Each caster of our robot has two identical servo motors, and each motor drives a large spur gear. Design the small gear for the motor shaft; one design serves both places, so we need 200 a year.

The large gear has 63 teeth of module 1.5, is 11 mm wide and stands 63 mm from the motor's axis. The motor shaft is 14 mm across and carries a fitted key 5 mm wide, whose top lies 9 mm from the axis. Torque is 1.0 N m, with peaks of 2.8 N m in both directions.

The gear goes on the motor first and must then pass with it through the housing's 38.1 mm pilot bore. Along the shaft there is room for 26 mm, counted from the large gear's lower face. It runs greased and indoors, and must not creep along the shaft.

The 63 mm centre distance leaves 2 × 63 / 1.5 − 63 = 21 teeth. Their tips measure 34.5 mm, so the pinion passes the 38.1 mm bore with 1.8 mm to spare all round.

At 2.8 N m the tooth force is 2.8 / 0.01575 = 178 N. Over an 11 mm face that is about 178 / (11 × 1.5 × 0.33) = 33 MPa at the root. Strength is easy, so wear decides: 42CrMo4, turned and hobbed, with hardened teeth and a ground bore.

A 27 mm hub makes the whole piece 21 mm long. It stays below the 27.75 mm root circle, so the hob runs out over it freely.

The broached keyway reaches 9.3 mm from the axis and clears the key by 0.3 mm. An M4 set screw in the hub presses on the key and stops creep. It has 4.2 mm of thread there, enough for a 4 mm screw.

The part in build123d (millimetres):

```python
"""Motor pinion."""

from math import acos, atan, cos, degrees, pi, radians, sin, tan
from build123d import *

LEAD_IN = 0.5
MODULE = 1.5
BACKLASH = 0.06
PINION_TEETH = 21
GEAR_W = 11
PINION_L = 21
PINION_HUB = 27
MOTOR_SHAFT = 14
KEY_W = 5


def polar(radius, angle, about=(0, 0)):
    return about[0] + radius * cos(radians(angle)), about[1] + radius * sin(radians(angle))


def half_section(*corners):
    """The sketch of a turned piece: corners (radius, height), with a third number where one is chamfered."""
    points = []
    for before, corner, after in zip(corners[-1:] + corners, corners, corners[1:] + corners[:1]):
        here = Vector(corner[:2])
        points += [here + (Vector(other[:2]) - here).normalized() * corner[2] for other in (before, after)] if len(corner) == 3 else [here]
    with BuildSketch(Plane.XZ) as section:
        Polygon(*points, align=None)
    return section.sketch


def sunk(d, depth, lead=0):
    """Cuts a flat-bottomed hole down from each current location, with a lead-in at its mouth."""
    mouth = [(d / 2, -lead), (d / 2 + lead, 0)] if lead else [(d / 2, 0)]
    with BuildPart() as hole:
        revolve(half_section((0, 0), (0, -depth), (d / 2, -depth), *mouth), Axis.Z)
    add(hole.part, mode=Mode.SUBTRACT)


def pitch_radius(teeth, helix=0):
    return MODULE * teeth / 2 / cos(radians(helix))


def tip_radius(teeth, helix=0):
    return pitch_radius(teeth, helix) + MODULE


def half_tooth(radius, pitch, thickness, pressure=radians(20)):
    """Half the angle that an involute tooth takes up at that radius."""
    here = acos(min(pitch * cos(pressure) / radius, 1))
    return degrees(thickness / 2 / pitch + tan(pressure) - pressure - tan(here) + here)


def twist(teeth, helix, length):
    return degrees(length * tan(radians(helix)) / pitch_radius(teeth, helix))


def cut_teeth(teeth, width, helix=0):
    """Cuts the tooth gaps from z = 0 upward; there a tooth points along +x."""
    pitch, pressure = pitch_radius(teeth, helix), atan(tan(radians(20)) / cos(radians(helix)))
    root, tip = pitch - 1.25 * MODULE, pitch + 1.25 * MODULE
    foot = max(root, pitch * cos(pressure))
    gap = lambda radius, side: polar(radius, 180 / teeth - twist(teeth, helix, 1) + side * (180 / teeth - half_tooth(radius, pitch, pi * pitch / teeth - BACKLASH, pressure)))
    with BuildSketch(Plane.XY.offset(-1)) as section:
        with BuildLine():
            for side in (-1, 1):
                ThreePointArc(gap(foot, side), gap((foot + tip) / 2 - 0.2, side), gap(tip, side))
                if foot > root:
                    Line(gap(root, side), gap(foot, side))
            for radius in (root, tip):
                Line(gap(radius, -1), gap(radius, 1))
        make_face()
    face = section.sketch.face()
    if helix:
        cutter = Solid.extrude_linear_with_rotation(face, (0, 0, -1), (0, 0, width + 2), twist(teeth, helix, width + 2))
    else:
        cutter = Solid.extrude(face, (0, 0, width + 2))
    with PolarLocations(0, teeth):
        add(cutter, mode=Mode.SUBTRACT)


def pinion_section():
    bore, tip, hub = MOTOR_SHAFT / 2 + 0.01, tip_radius(PINION_TEETH), PINION_HUB / 2
    return half_section((bore, 0, LEAD_IN), (tip, 0, LEAD_IN), (tip, GEAR_W, LEAD_IN), (hub, GEAR_W), (hub, PINION_L, LEAD_IN), (bore, PINION_L, LEAD_IN))


KEY_TOP, PINION_SET_Z = MOTOR_SHAFT / 2 + 2, (GEAR_W + PINION_L) / 2

with BuildPart() as pinion:
    revolve(pinion_section(), Axis.Z)
    cut_teeth(PINION_TEETH, GEAR_W)
    Box(KEY_TOP + 0.3, KEY_W + 0.02, PINION_L, align=(Align.MIN, Align.CENTER, Align.MIN), mode=Mode.SUBTRACT)  # DIN 6885 keyway
    with Locations(Pos(PINION_HUB / 2, 0, PINION_SET_Z) * Rot(0, 90, 0)):
        sunk(4, PINION_HUB / 2)

result = pinion.part
```
